Eight spring contacts of an RJ45 socket need a holder that also insulates the circuit board from the zinc body. In mm, x runs rearward from the socket's front, y from its middle, z up. The board's front is at x = 12.0 and the zinc step before it at 10.8. Contact tails, 0.5 wide and 0.4 thick, pass at z 4 (y 2.42, -0.64, -3.70), z 2 (y 3.70, 0.64, -2.42) and z 3 (y ±1.53). The springs' free tips, 0.5 wide at 1.02 pitch, must rest at z 0.62 from x 8.85 back. Press-in tails stand 0.5 out of the board at y ±2.1 and ±4.75, z ±5.35. The plug stops at x = 8.5 and needs a roof at z 2.5 outside y ±4.5; other parts lie above z 5.35 there. The body leaves room for this roof from x = 2.1 back, out to y ±6.16. The body gives ledges at z -3.2, between walls at y ±5.97, and a roof at 7.27. A plug lifts each contact with up to 2.4 N. Make 1,000,000 a year, V-0.

The carrier must hold small slots accurately and stand the heat of soldering close by, so it is moulded in PBT-GF30 V0. Its plate fills the 1.2 mm between zinc and board. The contacts press into slots 0.42 x 0.36, which is 0.08 tight in width and 0.04 in thickness. Blind holes 0.6 deep clear the press-in tails and leave 0.6 of plastic in front of them.

A comb reaches forward to x = 8.55, just behind the plug's stop. Its slots are 0.6 wide, so each tip has 0.05 a side and a wall of 0.42 to its neighbour. A ramp leads the tips up to the floor at z 0.62.

Two tapered rails form the port's roof and end at z 5.15, below the parts above. The eight contacts can lift with 8 x 2.4 = 19 N. Two ribs reach z 7.25, almost touching the body's roof, and take that load. Legs stand on the ledges.

The model, in CadQuery:

```python
"""Contact carrier. A plate that keeps the board off the zinc. The contacts are pressed in from the front, and their tips ride up on the comb."""

import cadquery as cq

DRAFT = 0.5
GAP, TIGHT = 0.05, 0.08  # between pieces that are fitted together, and of a press fit
SIDES = (1, -1)
PORT_Z = (-4.3, 2.5)
PITCH = 1.02
CONTACT_Y = [(3.5 - n) * PITCH for n in range(8)]  # contacts 1 to 8
LEDGE_TOP = -3.2
LOFT_X = 2.1
CONTACT_T = 0.4
CONTACT_W = 0.5
CROSS_STEP = 1.15
CONTACTS = {"High": (4.0, 1.15, 16, -CROSS_STEP), "Low": (2.0, 0.8, 27, CROSS_STEP),  # in this order from contact 1 on:
            "Middle": (3.0, 0.95, 21, 0)}  # height of the tail, bend radius, slope of the back, side step
PLATE_X, PLATE_Z = 10.8, (-6.6, 7.05)  # only its front and ribs touch the zinc, over 1.4 from any pad as IEC 60603-7 asks
RIB_R, RIB_TOP = 0.5, 7.25  # two ribs under the body's roof keep a plug from lifting the carrier
COMB_X, COMB_Z, COMB_SLOT, COMB_RAMP = 8.55, (-0.5, 0.62, 1.7), 0.6, 0.3
RAIL_Y, RAIL_TOP, LEG_Y = (4.5, 6.15), 5.15, (4.5, 5.85)
BOARD_X = (12.0, 13.6)
DRILL = 0.7
TAIL_OUT = 0.5
IDC_Y, IDC_Z = (2.1, 4.75), 5.35
IDCS = [(1, IDC_Y[1], 1, -45), (2, IDC_Y[0], 1, -45), (3, -IDC_Y[0], -1, -45), (4, IDC_Y[0], -1, 45),
        (5, IDC_Y[1], -1, 45), (6, -IDC_Y[1], -1, -45), (7, -IDC_Y[0], 1, -45), (8, -IDC_Y[1], 1, -45)]


def across(size):
    return -size / 2, size / 2


def side(s, span):
    """A span on the plus side (s = 1) or mirrored (s = -1)."""
    return s * span[0], s * span[1]


def block(x, y, z, angle=0):
    """A boss between limits, from the plate towards -x. With an angle it narrows from the first to the second limit of x."""
    return (cq.Workplane("ZY", origin=(x[0], sum(y) / 2, sum(z) / 2))
            .rect(abs(z[1] - z[0]), abs(y[1] - y[0]))
            .extrude(x[0] - x[1], taper=angle))


def board_holes():
    """Where the tails of the plug contacts 1 to 8 stand, and those of the IDCs 1 to 8."""
    return ([(y + step, z) for y, (z, _, _, step) in zip(CONTACT_Y, 3 * list(CONTACTS.values()))],
            [(y, row * IDC_Z) for _, y, row, _ in IDCS])


tails, needles = board_holes()
plate_t = BOARD_X[0] - PLATE_X

carrier = block((PLATE_X, COMB_X), across(2 * RAIL_Y[0] + 0.16), COMB_Z[::2])
slot = (cq.Workplane("XZ")
        .polyline([(COMB_X, COMB_Z[1] - COMB_RAMP), (COMB_X + COMB_RAMP, COMB_Z[1]), (PLATE_X, COMB_Z[1]),
                   (PLATE_X, COMB_Z[2]), (COMB_X, COMB_Z[2])])
        .close()
        .extrude(COMB_SLOT / 2, both=True))
for y in CONTACT_Y:
    carrier = carrier.cut(slot.translate((0, y, 0)))

plate = (cq.Workplane("XY", origin=(PLATE_X, 0, PLATE_Z[0]))
         .box(plate_t, 2 * LEG_Y[1], PLATE_Z[1] - PLATE_Z[0], centered=(False, True, False)))
ribs = (cq.Workplane("YZ", origin=(PLATE_X, 0, 0))  # ribs, midway between the IDCs' pads
        .pushPoints([(s * sum(IDC_Y) / 2, RIB_TOP - RIB_R) for s in SIDES])
        .circle(RIB_R)
        .extrude(plate_t))
carrier = carrier.union(plate).union(ribs)

for s in SIDES:
    rail = block((PLATE_X, LOFT_X + 0.2), side(s, RAIL_Y), (PORT_Z[1], RAIL_TOP), DRAFT)
    leg = block((PLATE_X, COMB_X), side(s, LEG_Y), (LEDGE_TOP + GAP, PORT_Z[1] + 1), DRAFT)
    carrier = carrier.union(rail).union(leg)

tail_holes = (cq.Workplane("YZ", origin=(PLATE_X, 0, 0))
              .pushPoints(tails)
              .rect(CONTACT_W - TIGHT, CONTACT_T - TIGHT / 2)
              .extrude(plate_t))
needle_holes = (cq.Workplane("YZ", origin=(BOARD_X[0], 0, 0))
                .pushPoints(needles)
                .circle(DRILL / 2 + 0.1)
                .extrude(-TAIL_OUT - 0.1))

result = carrier.cut(tail_holes).cut(needle_holes)
```
